We need a seat between a coil spring and the turning preload collar of a shock absorber. Take the collar's top face as zero, with the spring above it.

The collar's flange is 44 mm across and flat from 38.4 mm outward. Six spanner notches, 5 mm wide and 3 mm deep, cut into its rim. A chromed tube of 30 mm diameter runs through the middle, and the seat must slide along it when the collar is reset.

The spring is 49 mm outside with a 37 mm bore, made of 6 mm wire with a ground end and 0.08 mm of powder coat. It pushes with up to 1,410 N and has to be kept central. Up to 2 mm of height is free between collar and spring. Mud and water get in. Yearly need: 100,000.

The spring is wider than the collar, and the spanner notches break the collar's rim. A flat flange has to bridge both, with a pilot to centre the coil.

I press the seat from 1 mm DC01 sheet: blanked, drawn, restruck and chromed. Thin sheet is enough because the collar supports it out to 22 mm radius between the notches, and the wire's centreline is at 21.5 mm. The flange is 48 mm across, so it carries almost the full width of the wire.

The pilot stands 4.5 mm into the spring. Its steep wall grows from 34.2 mm at the tip to 35 mm at the flange, leaving 1 mm a side in the 37 mm bore. The 1 mm radius at its foot ends 18.4 mm from the axis, just inside the coil, so the wire rests on flat metal.

The 30.6 mm hole slides on the tube with 0.3 mm a side.

The part in OpenSCAD (millimetres):

```openscad
// Lower seat, drawn upside down: the pilot's tip is at z = 0, the face that lies
// on the collar at z = 5.5, and the spring is toward -z.

$fn = 96;

seat_d = 48;  // wide enough for end turns of the full diameter
seat_slope = 85;

t = 1;
dish = 4.5;
floor = 34.2;
radius = 1;
hole = 30.6;

foot = floor / 2;
top = foot + dish / tan(seat_slope);

// Each bend has one centre for both faces of the sheet.
foot_bend = [foot - (radius + t) * tan(seat_slope / 2), radius + t];
top_bend = [top + radius * tan(seat_slope / 2), dish - radius];

eps = 0.01;

function arc(centre, r, from, to, steps = 24) = [
    for (i = [0 : steps])
        let (a = from + (to - from) * i / steps)
        centre + r * [cos(a), sin(a)]
];

module section() {
    under = concat(
        arc(foot_bend, radius + t, -90, seat_slope - 90),
        arc(top_bend, radius, seat_slope + 90, 90)
    );
    over = concat(
        arc(top_bend, radius + t, 90, seat_slope + 90),
        arc(foot_bend, radius, seat_slope - 90, -90)
    );
    polygon(concat(
        [[0, 0]],
        under,
        [[seat_d / 2, dish], [seat_d / 2, dish + t]],
        over,
        [[0, t]]
    ));
}

module lower_seat() {
    difference() {
        rotate_extrude() section();
        translate([0, 0, -eps]) cylinder(d = hole, h = dish + t + 2 * eps);
    }
}

lower_seat();
```
